Two legs of a soft pump tube need a home below the rotor. Datum: shaft axis, motor face z = 0, x right, y up, z forward.

- Tube: 5 mm, legs at x = ±17.2, z = 14, clipped in from the front without tools. A barb swells it to 5.6 mm at 3 mm above each end. The fittings' 8 mm flanges, at the tube's ends, pull up against this part.
- Base: face at z = 8, 57 mm square, M3 thread at (0, -23.5). A lug 3 mm high stands at its left edge, above y = -16.
- Rotor: 34 mm across.
- Catch pin: 3 mm, at (24.8, -17.4), tip at z = 17.5, needs support against 32 N upward. A lever hooks round it at z = 10.2 to 13.2.
- Hinged block: its right leg ends at (24.5, -8.2) and must stop 0.7 mm lower, under 50 N.

Limits: 65 mm wide, z = 26. Ethanol wipes. 10,000 a year.

The tube slots shape this part. Each is a keyhole that widens downward, from 5 to 5.6 mm in the seat and from 3.7 to 4.3 mm in the mouth. The plain tube is held by the narrow mouth, while its swollen end is hardly pinched. A flare opens the mouth to 5.5 mm at the bottom, so the barb passes when the fitting is pulled down. The 8 mm flange cannot enter the seat.

I mould it in glass-filled PPS, cored from behind. One slide draws the seats downward, and their widening is its draft. Another draws the top upward.

An arch of 18.7 mm radius clears the rotor by 1.7 mm. On the right, a rebate to z = 13.9 lets the lever in, and beyond it a 3.1 mm hole bears the catch pin's tip. That pin also keeps the holder from turning, so one M3 screw is enough. A 5 mm stud, 1.6 mm high, stops the block at y = -8.9.

The model, in build123d:

```python
"""Holder."""

from math import radians, tan
from build123d import *

SIDE, CORNER_R, EDGE_R = 57, 5, 4.6
WALL, DRAFT, PLAY = 2, 1, 0.2
PIN_D = 3
M3_CLEAR = 3.4
BASE_T = 8
LEVER_LEAD = 0.8
BASE_EDGE = SIDE / 2 - BASE_T * tan(radians(DRAFT))
LUG_W, LUG_H, LUG_FOOT = 2.8, 3, -16  # stops the open block
CATCH, CATCH_Z, CATCH_L = (24.8, -17.4), 1.5, 16  # the catch pin lies between two blind holes
TUBE_D = 5
TUBE_X = 17.2
TUBE_Z = 14
HOLDER_FRONT, HOLDER_TOP, SADDLE_TOP, ARCH_R, HOLDER_EDGE_R = 20.6, -10.5, -12.5, 18.7, 0.6
SEAT_D, MOUTH_W = 5.6, 4.3  # at the lower end, where the tube is 5.6 across over its barb; 5 and 3.7 at the top
FLARE_W, FLARE_L = 5.5, 8  # the barb passes the mouth
HOLDER_SCREW = (0, -23.5)
SCREW_BORE_D = 6.8
SCREW_SEAT = 18
STUD, STUD_D, OVERTRAVEL = (23.7, 17.3), 5, 0.7
LEG_R = 4
HINGE = (LEG_R - SIDE / 2, -4.2)
PIVOT = (-HINGE[0], HINGE[1])
LEVER_T = 3
LEVER_Z = 10.2
REBATE_Z = LEVER_Z + LEVER_T + PLAY / 2
HOOK_ROOM_Z = REBATE_Z + 0.6
UP = (Align.CENTER, Align.CENTER, Align.MIN)


def bore(at, d, start, end, draft=0):
    """Takes a hole of diameter d at height start, narrowing toward end, out of the part being built."""
    rise = abs(end - start)
    with Locations(*[Location((*p, start), (0 if end > start else 180, 0, 0)) for p in at]):
        if draft:
            Cone(d / 2, d / 2 - rise * tan(radians(draft)), rise, align=UP, mode=Mode.SUBTRACT)
        else:
            Cylinder(d / 2, rise, align=UP, mode=Mode.SUBTRACT)


def holder_relief():
    """What lies above the holder."""
    with BuildPart() as relief:
        with BuildSketch(Plane.XY.offset(BASE_T)):
            with Locations((0, HOLDER_TOP)):
                Rectangle(SIDE + 2, SIDE, align=(Align.CENTER, Align.MIN))
            with Locations((0, SADDLE_TOP)):
                Rectangle(2 * TUBE_X, SIDE, align=(Align.CENTER, Align.MIN))
            Circle(ARCH_R)
        extrude(amount=HOLDER_FRONT - BASE_T + 1)
    return relief.part


def tube_seats():
    """Two keyholes that widen downward, so that the tube is not pinched on its barbs."""
    depth = HOLDER_FRONT - TUBE_Z + 1
    with BuildPart() as seats:
        with BuildSketch(Plane.XZ.offset(SIDE / 2)), Locations((-TUBE_X, TUBE_Z), (TUBE_X, TUBE_Z)):
            Circle(SEAT_D / 2)
            Rectangle(MOUTH_W, depth, align=(Align.CENTER, Align.MIN))
        extrude(amount=SIDE / 2 + HOLDER_TOP, dir=(0, 1, 0), taper=DRAFT)
        with BuildSketch(Plane.XY.offset(TUBE_Z)), Locations((-TUBE_X, -SIDE / 2), (TUBE_X, -SIDE / 2)):
            Trapezoid(FLARE_W, FLARE_L, 84, align=(Align.CENTER, Align.MIN))
        extrude(amount=depth - 0.5)
    return seats.part


def holder_hollow():
    """The coring of the holder from behind, and the rebates for the lever's hook and the base's lug."""
    height, seat_wall = SIDE / 2 + HOLDER_TOP, TUBE_D / 2 + WALL
    with BuildPart() as hollow:
        with BuildSketch(Plane.XY.offset(BASE_T)):
            RectangleRounded(SIDE - 2 * WALL, SIDE - 2 * WALL, CORNER_R - WALL)
            split(bisect_by=Plane.XZ.offset(WALL - HOLDER_TOP))
            Circle(ARCH_R + WALL, mode=Mode.SUBTRACT)
            with Locations((-TUBE_X, 0), (TUBE_X, 0)):
                Rectangle(2 * seat_wall, SIDE, mode=Mode.SUBTRACT)
            with Locations(HOLDER_SCREW):
                Rectangle(SCREW_BORE_D + 3, height, mode=Mode.SUBTRACT)
            with Locations(CATCH):
                Rectangle(2 * LEG_R, PIN_D + 3, mode=Mode.SUBTRACT)
        extrude(amount=HOLDER_FRONT - BASE_T - 3, taper=DRAFT)
        with BuildSketch(Plane.XY.offset(BASE_T)):
            with Locations((TUBE_X + seat_wall, HOLDER_TOP - height / 2)):
                Rectangle(2 * LEG_R, height + 2, align=(Align.MIN, Align.CENTER))
        extrude(amount=HOOK_ROOM_Z - BASE_T, taper=DRAFT)
        with BuildSketch(Plane.YZ.offset(TUBE_X + seat_wall + PLAY)), Locations((HOLDER_TOP, HOOK_ROOM_Z)):  # leads the lever in
            Polygon((0, LEVER_LEAD), (-WALL, -PLAY), (0, -PLAY), align=None)
        extrude(amount=2 * LEG_R - 1)
        with BuildSketch(Plane.XY.offset(BASE_T)):
            with Locations((LUG_W - BASE_EDGE + 2 * PLAY, LUG_FOOT - 2 * PLAY)):
                Rectangle(2 * LUG_W, 2 * LEG_R, align=(Align.MAX, Align.MIN))
        extrude(amount=LUG_H + 2 * PLAY, taper=DRAFT)
    return hollow.part


relief, seats, hollow = holder_relief(), tube_seats(), holder_hollow()
with BuildPart() as holder:
    with BuildSketch(Plane.XY.offset(BASE_T)):
        RectangleRounded(SIDE, SIDE, CORNER_R)
    extrude(amount=HOLDER_FRONT - BASE_T, taper=DRAFT)
    add([relief, seats], mode=Mode.SUBTRACT)
    fillet(holder.edges().group_by(Axis.Z)[-1], HOLDER_EDGE_R)
    with BuildSketch(Plane.XZ):
        with Locations((0, HOLDER_FRONT)):
            RectangleRounded(SIDE, SIDE, EDGE_R, align=(Align.CENTER, Align.MAX))  # rounds the two bosses
    extrude(amount=SIDE, both=True, mode=Mode.INTERSECT)
    add(hollow, mode=Mode.SUBTRACT)
    with Locations(Location((STUD[0], HOLDER_TOP, STUD[1]), (-90, 0, 0))):
        Cone(STUD_D / 2, STUD_D / 2 - 0.3, PIVOT[1] - LEG_R - OVERTRAVEL - HOLDER_TOP, align=UP)
    fillet(holder.edges().sort_by(Axis.Y)[-1], 0.4)
    bore([HOLDER_SCREW], SCREW_BORE_D, HOLDER_FRONT, SCREW_SEAT, DRAFT)
    bore([HOLDER_SCREW], M3_CLEAR + 0.2, BASE_T, SCREW_SEAT, DRAFT / 2)
    bore([CATCH], PIN_D + 0.1, HOOK_ROOM_Z, CATCH_Z + CATCH_L + 0.5)  # the catch pin's tip keeps the holder from turning

result = holder.part
```
